The free end of a 20 mm screw turns inside a hollow rod that slides over it. Keep the two from touching.

The screw ends in a 12 mm stub. From its shoulder, which is 18 mm across at the face with a chamfer out to 20, there are 10 mm up to a circlip about 15 mm across, with lugs out to 9 mm radius. The rod's bore is 25 mm.

The screw turns at up to 3,500 rpm while the rod slides at 292 mm/s. Robot moves throw about 20 N sideways at the tip. Air trapped in the rod ahead of the tip must get past in both directions. There is some grease, and nobody can reach the place in service. Yearly need: 500.

Acetal runs on steel with little grease and won't score the rod's bore. The bush is turned from rod, 24.6 mm outside and 10 mm long, which fills the space between shoulder and circlip. It clears the bore by 0.2 mm all round, so it touches only when the tip is thrown aside. On the stub it has 0.1 mm of play.

The rod displaces 491 mm² × 292 mm/s = 143 cm³/s of air. The gap round the bush is only about 16 mm², so four 2.5 mm holes on a 19 mm circle help. On that circle the circlip's lugs can cover only the inner 0.8 mm of a hole, and the screw's chamfer keeps their outer part open at the other end.

The model, in CadQuery:

```python
"""Tip bush. Its front, at z = 0, faces the circlip; its rear, at z = 10, faces the screw's shoulder."""

import cadquery as cq

RUN = 0.1  # play on the stub, on the diameter
EDGE = 0.5  # chamfer on edges
STUB_D = 12
TIP_D, TIP_L, TIP_VENT_D, TIP_VENT_PCD, TIP_VENTS = 24.6, 10, 2.5, 19, 4

bush = (
    cq.Workplane("XY")
    .circle(TIP_D / 2)
    .circle((STUB_D + RUN) / 2)
    .extrude(TIP_L)
    .faces("|Z")
    .edges()
    .chamfer(EDGE)
)
bush = (
    bush.faces(">Z")
    .workplane(origin=(0, 0, TIP_L))
    .polarArray(TIP_VENT_PCD / 2, 0, 360, TIP_VENTS)
    .hole(TIP_VENT_D)  # air passes here as the rod moves
)

result = bush
```
